A 40 g camera gimbal hangs below a drone's frame on four of these mounts, which must keep the rotors' shake, about 143 Hz in hover, out of the picture. Measured up from the underside of the gimbal's base, the base is 1.3 mm thick, and the frame's plate lies from 5.2 to 6.8 mm. Both have a 3 mm hole on the mount's axis. The base's hole is also open to its edge through a mouth 2.2 mm wide, and the frame's hole is chamfered below. The mount is fitted to the base first; the fitter can then reach only the top of the frame. It works outdoors from 0 to 40 °C, and 120,000 are needed a year.

Isolation needs a natural frequency well under 143 Hz. The spring is a waist 2 mm across and 1.7 mm long. In silicone of about 1 MPa stiffness it gives some 1.5 N/mm, so four of them under 40 g come to roughly 60 Hz. About a fifth of the shake should then pass, which is to be tested. Silicone also changes little in stiffness between 0 and 40 °C.

Above and below the waist, 5 mm collars bear on the two plates. The 3 mm necks fill the holes; the lower one squeezes sideways through the 2.2 mm mouth of the base, and a 5 mm foot holds it from below.

The upper head is 4.2 mm across and must pass a 3 mm hole from below. It therefore tapers into a 1.2 mm tail, 4 mm long, by which the fitter pulls it through from above.

The whole shape is round, so it is pressed in a mould that parts in a plane through its axis, where nothing is undercut.

CAD program (CadQuery, mm):

```python
"""Damper. z = 0 is the underside of the gimbal's base."""

import cadquery as cq

FRAME_Z = 44.2
FRAME_TOP = 45.8
BASE_Z = 39
BASE_THICK = 1.3
DAMPER_NECK = 3
DAMPER_WAIST = 2
DAMPER_TAIL = (1.2, 6)

neck, waist, plate, frame, top = DAMPER_NECK / 2, DAMPER_WAIST / 2, BASE_THICK, FRAME_Z - BASE_Z, FRAME_TOP - BASE_Z
tail, end = DAMPER_TAIL[0] / 2, top + DAMPER_TAIL[1]

# (r, z) corners, turned about the upright axis
profile = [
    (0, -1.2), (1.7, -1.2), (2.5, -0.6), (2.5, 0), (neck, 0), (neck, plate),
    (2.5, plate), (2.5, plate + 0.6), (waist, plate + 1.1), (waist, frame - 1.1), (2.5, frame - 0.6),
    (2.5, frame), (neck, frame), (neck, top), (2.1, top), (2.1, top + 0.3),
    (tail, top + 2), (tail, end - 0.3), (tail - 0.2, end), (0, end),
]
damper = cq.Workplane("XZ").polyline(profile).close().revolve(360, (0, 0, 0), (0, 1, 0))

result = damper
```
